- Ten a year of a tray that holds the safety controller and a sensor hub inside the end of a driverless vehicle. It must come out through the open end without reaching behind the units.
- Datum: a point 112 mm behind the end face, midway between two posts; x toward the end face, y across.
- Room: posts 635 mm apart; a rib at x -108; the end panel's inside at x 109.
- The tray lies on a flat floor with M8 threads at (83, ±262).
- Controller, 120 x 470 over its ears: M6 screws at x -85 and 5, y ±225.
- Hub, 70 x 250 over its ears: M6 screws at (62, -225) and (62, 5).
- Ears are 6 mm thick. The units weigh 1.8 kg together.
- Dry, with light vibration.

With 1.8 kg to carry and a flat floor beneath, strength decides nothing here. Access and threads do.

The tray is a flat 206 x 550 mm plate. It passes between the posts with 42 mm to spare on each side, and stops 5 mm short of the rib and 6 mm short of the panel.

Both M8 screws sit at x 83, just behind the panel, where a key reaches them once the panel is off. Nothing is screwed down at the back.

It is 10 mm thick so that the units' M6 threads are cut in the plate itself. An M6 x 16 screw through a 6 mm ear would end level with the underside, and one that is 0.35 mm over length, as is allowed, would stand on the floor. So each of the six gets a 1.6 mm washer under its head, which leaves 8.4 mm of thread in the plate and keeps the tip about 1.6 mm off the floor. The outline is laser-cut from 5052 sheet, and the holes are drilled and tapped in a jig.

The part in CadQuery (millimetres):

```python
"""Safety tray."""

import cadquery as cq

MOUNT_HOLE = 13.5
TRAY_T = 10
DRAWER = (550, 700)
DRAWER_SCREW_X = 262
DRAWER_SCREW_IN = 20
END_TRAY = (206, DRAWER[0])
EAR = 20
CASES = {  # length, width, height, number of sockets
    "Servo drive": (130, 220, 60, 8), "Gyro": (90, 90, 70, 2), "Contactor": (66, 90, 66, 6), "Main contactor": (66, 90, 66, 6), "Main fuse": (70, 120, 45, 4),
    "Distributor": (130, 190, 60, 8), "Branch breaker": (70, 130, 45, 6), "Compressor breaker": (70, 90, 45, 4), "Brake relay": (66, 84, 40, 6),
    "Converter": (130, 170, 55, 4), "Buffer battery": (190, 76, 110, 2), "Vehicle controller": (190, 250, 75, 16),
    "Safety controller": (120, 430, 90, 28), "Sensor hub": (70, 210, 35, 14), "Wireless client": (80, 110, 40, 2),
    "Valve block": (110, 350, 70, 22), "Safety valve": (70, 110, 80, 4), "Filter regulator": (110, 150, 90, 8),
    "Condensate drain": (60, 70, 70, 4), "Condensate bottle": (90, 90, 100, 4), "Enabling switch": (100, 180, 16, 4),
    "Battery fuse": (60, 76, 35, 2), "Battery plug": (70, 76, 35, 4), "Battery isolator": (100, 110, 60, 6), "Charge coupler": (110, 150, 50, 8)}
SAFETY_TRAY = {"Safety controller": [(-40, 0)], "Sensor hub": [(62, -110)]}
CLEAR = {3: 3.4, 4: 4.5, 5: 5.5, 6: 6.6, 8: 9, 10: 11, 12: MOUNT_HOLE}


def four(x, y=None):
    """The corners of a rectangle about the origin."""
    y = x if y is None else y
    return [(-x, -y), (-x, y), (x, -y), (x, y)]


def moved(points, x=0, y=0):
    return [(p[0] + x, p[1] + y) for p in points]


END_TRAY_SCREWS = [(END_TRAY[0] / 2 - DRAWER_SCREW_IN, s * DRAWER_SCREW_X) for s in (-1, 1)]


def case_screws(name):
    length, width = CASES[name][:2]
    x, y = length / 2 - 15, (width + EAR) / 2
    return four(x, y) if length > 100 else [(0, -y), (0, y)]


def unit_screws(layout):
    return [p for name, places in layout.items() for at in places for p in moved(case_screws(name), *at)]


layout = SAFETY_TRAY

plate = (
    cq.Workplane("XY")
    .box(*END_TRAY, TRAY_T, centered=(True, True, False))
    .edges("|Z").fillet(10)
    .faces(">Z").workplane(origin=(0, 0, 0))
    .pushPoints(END_TRAY_SCREWS).hole(CLEAR[8])
    .faces(">Z").workplane(origin=(0, 0, 0))
    .pushPoints(unit_screws(layout)).hole(6)
)

result = plate
```
